Between the earthed linkage of a 12 kV circuit breaker and each moving contact, an insulating rod passes on a push of 2400 N and the pull that opens the contact, 25,000 times over a stroke of about 15 mm. Two steel parts are embedded in it on one axis, with heights from the lower one's outer face: a threaded insert, 24 mm wide and 32 long, with a 19 mm groove from 22 to 27 mm, and a live spring cup, 52 mm wide, from 81 to 128 mm, with a 49 mm groove from 95 to 101 mm. It moves in a 90 mm bore through an earthed steel shelf, whose top is 2 mm up, and an insulating collar above that, and must withstand 42 kV for a minute and 75 kV impulse in indoor air that may carry dust; 6,000 are needed a year.

Force and voltage pass through the same piece, so it is cast in epoxy round both steel parts, by pressure gelation, which leaves no air gaps beside the metal. The resin fills their grooves, and these take the opening pull.

Between insert and cup lie 81 - 32 = 49 mm of solid epoxy, or 75/49 = 1.5 kV/mm at the impulse. When the rod pushes, the insert's end presses on the resin with 2400/(π/4 x 24²) = 5.3 MPa.

The lower part is 40 mm thick. Round the cup it grows to 64 mm, which leaves a 6 mm wall.

Dust makes the surface the weak path, so eight sheds, 14 mm apart, lengthen it. The lower four are 68 mm wide and send the path 14 mm out and back again. The upper four are 82 mm wide and still clear the 90 mm bore by 4 mm all round. All taper from 7 mm at the root to 4 at the tip, so that the mould's halves come off.

CAD program (build123d, mm):

```python
"""Insulating rod."""

from build123d import *

ROD_Z, ROD_INSERT_D, ROD_INSERT_L = 62, 24, 32
SHED_Z, SHED_PITCH, SHEDS, SHED_R = 78, 14, 8, 41
SPRING_CUP_Z = 143
SPRING_CUP_D = 52
SPRING_CUP_H = 47


def outline(*corners, plane=Plane.XY):
    """A closed outline; a third number rounds that corner."""
    points = [c[:2] for c in corners]
    area = sum(a[0] * b[1] - b[0] * a[1] for a, b in zip(points, points[1:] + points[:1]))
    with BuildSketch() as sketch:
        Polygon(*(points if area > 0 else points[::-1]), align=None)
        for u, v, radius in (c for c in corners if len(c) == 3):
            fillet(sketch.vertices().sort_by_distance((u, v, 0))[0], radius)
    return plane * sketch.sketch


def half_section(*corners):
    """The outline (radius, z) of a round piece."""
    return outline(*corners, plane=Plane.XZ)


def insert_section(d, length):
    """The groove keys an insert in the resin; its buried edge is broken."""
    r, neck, groove, edge = d / 2, round(0.8 * d) / 2, min(5, d / 2 - 1), d / 16
    return half_section((0, 0), (r, 0), (r, length - 2 * groove), (neck, length - 2 * groove), (neck, length - groove), (r, length - groove), (r, length - edge), (r - edge, length), (0, length))


def spring_cup_section():
    r = SPRING_CUP_D / 2
    return half_section((0, 0), (r, 0, 6), (r, 14), (r - 1.5, 14), (r - 1.5, 20), (r, 20), (r, SPRING_CUP_H), (0, SPRING_CUP_H))


cup, neck, shoulder = SPRING_CUP_Z - ROD_Z, 20, 32
top, corners = cup + SPRING_CUP_H - 5, []
for z in (SHED_Z - ROD_Z + k * SHED_PITCH for k in range(SHEDS)):
    below, above = (neck if level < cup - 8 else shoulder for level in (z, z + SHED_PITCH))
    tip = SHED_R if above == shoulder else SHED_R - 7
    corners += [(below, z - 3.5), (tip, z - 2, 1.5), (tip, z + 2, 1.5), (above, z + 3.5)]
with BuildPart() as rod:
    revolve(half_section((0, 0), (neck, 0, 2), *corners, (shoulder, top, 2), (0, top)), Axis.Z)
    revolve(insert_section(ROD_INSERT_D, ROD_INSERT_L), Axis.Z, mode=Mode.SUBTRACT)
    revolve(Pos(0, 0, cup) * spring_cup_section(), Axis.Z, mode=Mode.SUBTRACT)

result = rod.part
```
